Design the coil former for a small 24 V brake magnet, 20,000 a year. Heights are from the floor of the steel pot it sits in.

The pot is 27 mm in diameter and 18 mm deep round a 15 mm centre pole. An armature closes to the pot's rim, so nothing but the socket may stand above it. At 90° the rim has a slot 7.2 mm wide and 4 mm deep, open to the outside at 18 mm radius.

The coil is 1,980 turns of 0.16 mm enamelled wire and needs 70 mm² of cross-section. Both its ends go to a two-way socket over that slot. The socket's tails are 0.5 mm thick and 2.8 mm long, and stand at (±0.75, 14.6) from the axis. The winding's inner end must get out without crossing the layers. The coil runs at up to 130 °C and is potted afterwards.

Space for copper decides the walls. A tube 17 mm outside and 15.1 inside slips over the pole, and flanges of 26.7 mm clear the pot. The total length of 17.7 mm stays 0.3 mm below the rim. Between the flanges 15.4 mm remain, so 70 mm² needs a build of 4.55 mm, up to 26.1 mm in diameter.

PBT-GF30 can be moulded this thin and keeps its shape at 130 °C. Two slides form the winding room, and the bore has 0.6° of draft for the core.

The upper flange is thicker, 1.1 to 1.3 mm, because it carries a tab 6.8 mm wide that lies in the pot's slot and reaches out to 17.5 mm. Two 0.6 mm holes take the socket's tails, which end 0.9 mm above the slot's floor. That leaves room to solder the wires.

A groove 1 mm wide runs out along the flange's inner face. The winding's start lies in it, beneath the layers.

The part in CadQuery (millimetres):

```python
"""Bobbin. A tab on the outer flange carries the socket; the winding's start runs out to it in a groove, under the layers."""

import math
import cadquery as cq

PLASTIC_DRAFT, PLASTIC_ROOT = 0.6, 0.4
WAY_PITCH = 1.5
BOBBIN_D, BOBBIN_BORE, BOBBIN_TUBE, BOBBIN_L = 26.7, 15.1, 17, 17.7
BOBBIN_FLANGE, BOBBIN_FLANGE_ROOT = 0.8, 1
TAB_FLANGE, TAB_FLANGE_ROOT = 1.1, 1.3  # the flange that carries the tab
TAB_W, TAB_END, TAB_T, TAB_ROOT = 6.8, 17.5, 0.9, 1
START_GROOVE = 1
TAIL_Y = 14.6
TAIL_HOLE = 0.6


def tan(degrees):
    return math.tan(math.radians(degrees))


TAILS = [(-WAY_PITCH / 2, TAIL_Y), (WAY_PITCH / 2, TAIL_Y)]


def bobbin_tab():
    """Its underside tapers for the mould's slide, and runs on as the floor of the start wire's groove."""
    root = BOBBIN_TUBE / 2 + PLASTIC_ROOT
    return (
        cq.Workplane("YZ")
        .polyline([(root, BOBBIN_L - TAB_ROOT), (TAB_END, BOBBIN_L - TAB_T), (TAB_END, BOBBIN_L), (root, BOBBIN_L)])
        .close()
        .extrude(TAB_W / 2, both=True)
    )


r, neck, bore, top = BOBBIN_D / 2, BOBBIN_TUBE / 2, BOBBIN_BORE / 2, BOBBIN_L
bobbin = (
    cq.Workplane("XZ")
    .polyline([(bore + top * tan(PLASTIC_DRAFT), 0), (r, 0), (r, BOBBIN_FLANGE), (neck, BOBBIN_FLANGE_ROOT),
               (neck, top - TAB_FLANGE_ROOT), (r, top - TAB_FLANGE), (r, top), (bore, top)])
    .close()
    .revolve(360, (0, 0), (0, 1))
    .edges("%CIRCLE")
    .edges(cq.selectors.RadiusNthSelector(2))  # the tube's two ends
    .fillet(PLASTIC_ROOT)
)
groove = cq.Workplane("XY", origin=(0, neck + PLASTIC_ROOT, top - 2)).box(START_GROOVE, r, 2, centered=(True, False, False))
tails = cq.Workplane("XY").pushPoints(TAILS).circle(TAIL_HOLE / 2).extrude(top + 1)

result = bobbin.cut(groove).union(bobbin_tab()).cut(tails)
```
